We need the outer pane for the side windows of a heated drying cabinet. A glass pane inside it faces the 60 °C chamber; this one faces the room, and people look through it at their samples.

- It sits in a soft gasket on all four edges. The gasket's channel is 3 mm wide and 6 mm deep, and the channel floors lie 326 mm apart across and 478 mm apart in height.
- It must stay in the channel on every side, also when it has slipped to one edge.
- Allow for warming by up to 40 K after assembly, without bowing.
- The cabinet is close to the limit of what one person can carry, so weight counts.
- It is wiped with warm water and mild detergent.
- Each cabinet has two: 1,200 a year.

Weight settles the material. The pane's volume is 324.6 x 476.6 x 3 mm = 0.46 litre, which is 0.55 kg in acrylic and about 1.2 kg in glass. The inner glass takes the chamber's heat, so acrylic can face the room.

Acrylic grows much more than the frame, and that sets the outline. Over the height it is 477 x 0.00007 x 40 = 1.3 mm. I leave 0.7 mm at each edge, 1.4 mm in all, so the warm pane doesn't press on the channel floors and bow. If it slips fully to one side, the opposite edge still has 6 - 1.4 = 4.6 mm in its channel.

The thickness is 3 mm, to fill the channel. The pane is laser cut from sheet with its protective film on. It is a plain rectangle with 2 mm corner radii and no holes, and needs no tool. Alcohol would craze it, so the cleaning label must warn of that.

The part in FreeCAD (millimetres):

```python
"""Side acrylic."""

import FreeCAD as App
import Part
from FreeCAD import Vector

WIDTH, DEPTH, HEIGHT = 310, 370, 630
BASE_TOP = 108
TUBE = 20
SILL_TOP = BASE_TOP + TUBE
CLEAR_W, CLEAR_D = WIDTH - 2 * TUBE, DEPTH - 2 * TUBE
CLEAR_H = HEIGHT - TUBE - SILL_TOP
PANE = 3
GASKET_BACK = 2
ACRYLIC_PLAY = 0.7
PANE_R = 2
WINDOWS = {"Side": (CLEAR_D, CLEAR_H), "Top": (CLEAR_W, CLEAR_D), "Door": (CLEAR_W, CLEAR_H)}


def pane_size(window, play):
    return [side - 2 * (GASKET_BACK + play) for side in WINDOWS[window]]


window = "Side"
play = ACRYLIC_PLAY

width, height = pane_size(window, play)
pane = Part.makeBox(width, height, PANE, Vector(-width / 2, -height / 2, 0))
corners = [e for e in pane.Edges if e.BoundBox.ZLength > PANE / 2]
pane = pane.makeFillet(PANE_R, corners)

result = pane
Part.show(result)
```
